Two finger levers on one pivot are pushed apart by a spring, and so press a burette against its rests.
1. Each lever swings 30 degrees from rest, so the spring turns by 60 degrees in all.
2. Torque is at least 455 N mm at 25 degrees of that turn, where the thinnest tube is held, and at most 1,000 N mm at 60 degrees.
3. The spring goes round hubs 14 mm across, inside a cup of 21 mm bore, in an axial space of 12.2 mm. Its rear leg leaves the cup through a notch, its front leg over the rim.
4. One 4 mm pin on each lever takes its push, 19.2 mm from the pivot. Seen from the front at rest, the front pin stands at 218.7 degrees and the rear pin at 177.3 degrees, counted anticlockwise. A pinch turns the front pin clockwise and the rear pin anticlockwise.
5. In assembly the levers can be spread 24 degrees past rest.
6. Ethanol and water may splash it. 60,000 a year.

The torque window fixes the wire. With 24 degrees of preload, which the assembly spread allows, 2 mm wire in 4.6 coils of 18 mm gives about 10.5 N mm a degree. That makes 10.5 × 49 = 515 N mm on the thinnest tube and 10.5 × 84 = 882 N mm fully open. Wire of 1.8 mm would give 340 N mm on the tube, and 2.2 mm would reach 1,290 N mm open; both fall outside.

Music wire suits the stress, 1,220 MPa at full turn or about 60% of its strength. It is coiled, stress relieved, zinc plated and baked.

The left-hand winding makes a pinch tighten the coil. It then shrinks to about 15.4 mm inside, still clear of the 14 mm hubs. Outside it measures 20.3 mm slack and 20 mm at rest, in the 21 mm cup. A pitch of 2.15 mm, which falls to 2.04 mm fully open, keeps the turns just apart, and the height is 11.7 mm. Straight legs of 18 mm reach past the pins.

The program draws the spring slack, as the coiler makes it: 4.53 turns of 18.3 mm mean diameter, with 12 degrees between the legs. At rest on the pins the 24 degrees of preload wind it to 4.6 turns of 18 mm, with 36 degrees between the legs. Coiled to that shape it would give only 10.5 × 25 = 262 N mm on the thinnest tube, 193 too little.

The part in CadQuery (millimetres):

```python
"""Torsion spring. Wound to the left, so that a pinch tightens the coil.

Drawn slack, as it is made; at rest on the pins it is wound 24 degrees tighter.
Z runs along the pivot to the front; the spring is drawn 36 degrees clockwise of its place on the rear pin.
"""

import math

import cadquery as cq

WIRE = 2
COIL_D = 18.3  # 18 at rest
COIL_PITCH = 2.15
PRELOAD = 24  # degrees that the pins wind it at rest
COILS = 4.6 - PRELOAD / 360  # 4.6 at rest
LEG = 18
LEG_ANGLE = 360 * (COILS % 1) - 180  # between the legs, slack

coil = (
    cq.Wire.makeHelix(COIL_PITCH, COILS * COIL_PITCH, COIL_D / 2, lefthand=True)
    .rotate(cq.Vector(0, 0, 0), cq.Vector(0, 0, 1), 90)
    .Edges()[0]
)
start, end = coil.startPoint(), coil.endPoint()
angle = math.radians(180 - LEG_ANGLE)

first = cq.Edge.makeLine(start - cq.Vector(LEG, 0, 0), start)
last = cq.Edge.makeLine(end, end + cq.Vector(LEG * math.cos(angle), LEG * math.sin(angle), 0))
path = cq.Wire.assembleEdges([first, coil, last])

result = (
    cq.Workplane("YZ", origin=(-LEG, COIL_D / 2, 0))
    .circle(WIRE / 2)
    .sweep(cq.Workplane(obj=path), transition="transformed")
)
```
